Behind the parked chain saw of a harvester head stands a wall that shields the bar from stumps and branches, joins the box's roof to its floor 238 mm below, and lets the chips out. From the saw's axis, with x forward and y to the left, the wall begins where it meets the box's end wall at (-80, 240) and ends beyond the bar's nose at (-580, -915), no farther back than x = -688; the parked nose is centred at (-545, -839) with 48 mm of chain and radius round it, the bar and chain run 115 mm under the roof, and from y = -710 toward the nose the floor rises at 15 degrees. The head, about 2 t, is set down on this box many times a day, and 60 a year are built.

The wall has to follow the bar and then turn round its nose. One sheet with three bends does that without a seam: four flats, the last bent in by 79 degrees. It is laser cut from S355, 8 thick, and bent with an inner radius of 18, a little over twice the thickness.

Near the nose the lower edge climbs at 15 degrees with the floor, through the 79-degree bend too, so the two can be welded along the whole edge. An edge that ran level through that bend would leave a gap over the floor that grows to 7 mm, too wide for a fillet weld. The program cuts the edge in the floor's plane. The laser cuts it square, to the outer face's line, so beyond the bend about 2 mm stays open on the inside, and the weld is laid from outside.

Chips leave through six openings: three of 105 × 130 and two of 115 × 130 along the bar, and a small one of 60 × 60 beside the nose, where the wall is lower. Their corners are rounded by 28 or more, so chips don't lodge and cracks don't start. The posts between the openings are at least 45 wide and carry the head's weight from roof to floor. The openings lie at the chain's height, so this wall can't count as the guard against a broken chain.

The part in CadQuery (millimetres):

```python
"""Saw box back. The saw's axis stands at x = 480, y = 560, and z counts up from the underside of the box's floor."""

from math import degrees, radians, tan
import cadquery as cq

SEAM = 0.03
LOW_DECK_Z = 250
SAW_SKIN, SAW_FLOOR, SAW_BEND, SAW_TIP_RISE = 8, 12, 18, 15  # the floor rises toward the bar's nose
SAW_BACK = [(-100, -355), (-180, -340), (-180, -150), (25, 350), (400, 800)]
SAW_END = [SAW_BACK[-1], (560, 860), (700, 780), (700, 520)]


def wall_plane(a, b):
    """A standing plane from a toward b; its normal points to the right of that way."""
    way = cq.Vector(*b) - cq.Vector(*a)
    return cq.Plane(origin=(*a, 0), xDir=way, normal=(way.y, -way.x, 0))


def chip_holes(wall, places, wide, high, corner):
    """Openings through one flat of the saw box: places (along it, z of the middle), width, height, corner."""
    openings = cq.Sketch().push(places).rect(wide, high).reset().vertices().fillet(corner)
    return cq.Workplane(wall_plane(*wall)).workplane(offset=-1).placeSketch(openings).extrude(SAW_SKIN + 2)


# The outer skin's line, its turns, and how far each flat stops short of its corners
line = [*SAW_BACK, SAW_END[1]]
ways = [cq.Vector(*b) - cq.Vector(*a) for a, b in zip(line, line[1:])]
turns = [one.getAngle(other) for one, other in zip(ways, ways[1:])]
outer_bend = SAW_BEND + SAW_SKIN
backs = [0, *[outer_bend * tan(turn / 2) for turn in turns[:-1]], SAW_SKIN * tan(turns[-1] / 2) + SEAM]

# The 0.5 clears the floor's own bend
lows = [SAW_FLOOR + 0.5 * (y <= SAW_BACK[2][1]) for _, y in SAW_BACK]


def low_at(k, along):
    """Height of the lower edge of flat k, at a distance along it."""
    return lows[k] + (lows[k + 1] - lows[k]) * along / ways[k].Length


parts = []
for k, (a, b) in enumerate(zip(SAW_BACK, SAW_BACK[1:])):
    plane = wall_plane(a, b)
    start, end = backs[k], ways[k].Length - backs[k + 1]
    parts.append(
        cq.Workplane(plane)
        .polyline([(start, low_at(k, start)), (end, low_at(k, end)), (end, LOW_DECK_Z), (start, LOW_DECK_Z)])
        .close()
        .extrude(SAW_SKIN)
    )
    if k < len(SAW_BACK) - 2:
        low = max(low_at(k, end), low_at(k + 1, backs[k + 1]))
        section = cq.Plane(origin=plane.toWorldCoords((end, 0)), xDir=plane.zDir, normal=ways[k] * -1)
        parts.append(
            cq.Workplane(section)
            .polyline([(0, low), (SAW_SKIN, low), (SAW_SKIN, LOW_DECK_Z), (0, LOW_DECK_Z)])
            .close()
            .revolve(degrees(turns[k]), (outer_bend, 1), (outer_bend, 0))
        )

wall = parts[0]
for part in parts[1:]:
    wall = wall.union(part)

# Just over the floor's top where it rises; the lower edge follows the floor, through the bends too
rise = tan(radians(SAW_TIP_RISE))
ramp_y, ramp_z = SAW_BACK[2][1], SAW_FLOOR + 0.5
saw_ramp = (
    cq.Workplane("YZ")
    .polyline([(ramp_y - 250, 0), (ramp_y + ramp_z / rise, 0), (ramp_y - 250, ramp_z + 250 * rise)])
    .close()
    .extrude(400, both=True)
)
wall = wall.cut(saw_ramp)

wall = wall.cut(chip_holes(SAW_BACK[1:3], [(105, 165)], 60, 60, 28))
wall = wall.cut(chip_holes(SAW_BACK[2:4], [(along, 125) for along in (110, 270, 430)], 105, 130, 35))
wall = wall.cut(chip_holes(SAW_BACK[3:5], [(along, 125) for along in (120, 280)], 115, 130, 35))

result = wall
```
